Two pairs of links meet over a finger's knuckle, and this piece joins them so that each pair swings about its own axis; the axes cross at right angles at one point, the datum. Each of the four links is 3.6 mm thick with a 9.4 mm bore, and runs against a loose spacer 1.8 mm thick, 16 mm across, with the same bore. A 3.5 x 12 mm tapping screw on a washer 0.8 mm thick and 11 mm across keeps each link on, and must not clamp it. The links' far ends sit on pins 29.8 mm long, and each pair must stay parallel. A brief push of 10 N passes through, indoors and dry. The yearly need is 100.

The far pins set the size: for parallel links, this piece must also measure 29.8 mm from end to end on both axes. I make it a cube with four like stubs, so it can go in at any quarter turn.

Each stub is 9 mm across, 0.4 mm under the link's bore. It stands 5.9 mm out of the cube: 1.8 for the spacer, 3.6 for the link and 0.5 of float. The washer seats on the stub's end, so a tight screw leaves the link free.

That makes the cube 18 mm. The pilots are 12.3 mm deep at full width, which ends 2.6 mm from the centre, so they stay clear of each other; under about 16 mm they would meet. They are 3 mm wide and leave 2.75 mm of plastic beside the thread.

ABS, printed standing on one stub with supports, needs no mould for 100 a year. One jig drills all four pilots.

The model, in CadQuery:

```python
"""Knuckle block. The cross of a universal joint: a cube with four like stubs, so that it goes in any way round."""

import math
import cadquery as cq

PILOT_D, PILOT_DEPTH, DRILL_POINT = 3, 12.3, 118  # every pilot takes an ST3.5, at 0.85 d against splitting
END_FLOAT = 0.5  # along each pivot, with its screws tight
LEAD_IN = 0.3
LINK_T = 3.6
CUBE, CUBE_EDGE_R = 18, 1.5
STUB_D = 9
SPACER_T = 1.8
STUB_END = CUBE / 2 + SPACER_T + LINK_T + END_FLOAT  # from the block's centre; a tight screw leaves the link free
STUBS = (0, 180, 90, -90)  # turns about Y, from +Z


def pilot(diameter=PILOT_D, depth=PILOT_DEPTH):
    """A drilled pilot for a screw, down from the origin."""
    point = diameter / 2 / math.tan(math.radians(DRILL_POINT / 2))
    return (
        cq.Workplane("XZ")
        .polyline([(0, 0), (diameter / 2, 0), (diameter / 2, -depth), (0, -depth - point)])
        .close()
        .revolve(360, (0, 0, 0), (0, 1, 0))
    )


block = cq.Workplane("XY").box(CUBE, CUBE, CUBE).edges().fillet(CUBE_EDGE_R)
for plane in ("XY", "YZ"):
    stubs = cq.Workplane(plane).circle(STUB_D / 2).extrude(STUB_END, both=True)
    block = block.union(stubs.edges("%CIRCLE").chamfer(LEAD_IN))

for angle in STUBS:
    block = block.cut(pilot().translate((0, 0, STUB_END)).rotate((0, 0, 0), (0, 1, 0), angle))

result = block
```
